When a full beaker rack is taken off its machine it has to stand level on the bench, although a bar of code magnets hangs 14 mm below its 5 mm floor plate. This part, fixed under that floor, is what the rack stands on. Measured from the rack's centre, the bar's corners reach out to 112.4 mm; on the machine the rack turns over a flat drum top 17 mm below the floor's underside. Rack and beakers weigh about 100 N together, the bench may be wet with dilute acid, and the magnets must still be read from below. Plan for 400 a year.

The height has a narrow window: more than 14 to keep the magnets off the bench, less than 17 to pass over the drum. At 15 it leaves 1 mm below the bar and 2 mm over the drum.

A ring carries the rack evenly and gives it a wide foot. PVC pipe of 250 with a 9.6 wall is 230.8 inside, so the bar's corners clear it by 3 mm. The pipe is sawn to length, drilled and tapped. PVC does not disturb the magnets' field and stands the acid.

Four M4 threads run right through the middle of the wall, with 2.8 mm of plastic on each side. Countersunk M4 × 16 screws through the 5 mm floor engage by 11, and stay 4 short of the face that stands on the bench.

The part in build123d (millimetres):

```python
"""Foot ring, about the rack's centre: it stands on the bench at z = 0, and the rack's floor lies on its upper face at z = 15."""

import math
from dataclasses import dataclass
from build123d import *

DOWN = (0, 0, -1)
ON = (Align.CENTER, Align.CENTER, Align.MIN)
UNDER = (Align.CENTER, Align.CENTER, Align.MAX)
PITCH = {2: 0.4, 2.5: 0.45, 3: 0.5, 4: 0.7, 5: 0.8, 6: 1}  # ISO 261 coarse threads


@dataclass(frozen=True)
class Holes:
    """Like holes: their mouths, the way that the drill goes, their diameter and depth."""
    at: list
    way: tuple
    d: float
    depth: float
    kind: str = "drilled"  # drilled, tapped, reamed, bored or flat-bottomed
    blind: bool = False
    sink: float = 0  # diameter of the countersink
    recess: tuple = (0, 0)  # diameter and depth of the counterbore

    def seats(self, lift=0):
        """Where the screws' heads bear; lift is the thickness of what lies on the mouths."""
        out = -Vector(self.way)
        return [Plane(Vector(p) + out * (lift - self.recess[1]), z_dir=out).location for p in self.at]


def tapped(m, at, way, depth, blind=False):
    return Holes(at, way, m, depth, "tapped", blind)


def drill(*groups):
    """Cuts the holes from the piece that is being built."""
    for h in groups:
        with Locations(*h.seats(h.recess[1] + 0.5)):
            Cylinder(h.d / 2, h.depth + (0.5 if h.blind else 1), align=UNDER, mode=Mode.SUBTRACT)
            if h.kind == "tapped" and h.blind:
                Cylinder((h.d - PITCH[h.d]) / 2, h.depth + 0.5 + 2 * PITCH[h.d], align=UNDER, mode=Mode.SUBTRACT)
            if h.sink:
                Cone(h.d / 2, h.sink / 2 + 0.5, (h.sink - h.d) / 2 + 0.5, align=UNDER, mode=Mode.SUBTRACT)
            if h.recess[0]:
                Cylinder(h.recess[0] / 2, h.recess[1] + 0.5, align=UNDER, mode=Mode.SUBTRACT)


def polar(r, angle, *z):
    return (r * math.cos(math.radians(angle)), r * math.sin(math.radians(angle)), *z)


def circle_of(r, count, first=0):
    return [polar(r, first + 360 * k / count) for k in range(count)]


def level(points, z):
    return [(x, y, z) for x, y in points]


RACK_POSE = 8  # degrees that the rack's pattern, and these screws with it, is turned about the rack's centre
CODE_DROP = 14
FOOT_RING = (250, 9.6, CODE_DROP + 1)  # PVC pipe: diameter, wall, length; the rack stands on it on the bench, and it passes 2 over the drum
FOOT_RING_SCREWS = circle_of((FOOT_RING[0] - FOOT_RING[1]) / 2, 4, 108 + RACK_POSE + 360 / 28)
FOOT_RING_TAPS = tapped(4, level(FOOT_RING_SCREWS, FOOT_RING[2]), DOWN, FOOT_RING[2])


def pipe_ring(size, *holes):
    d, wall, length = size
    with BuildPart() as ring:
        Cylinder(d / 2, length, align=ON)
        Cylinder(d / 2 - wall, length, align=ON, mode=Mode.SUBTRACT)
        drill(*holes)
    return ring.part


result = pipe_ring(FOOT_RING, FOOT_RING_TAPS)
```
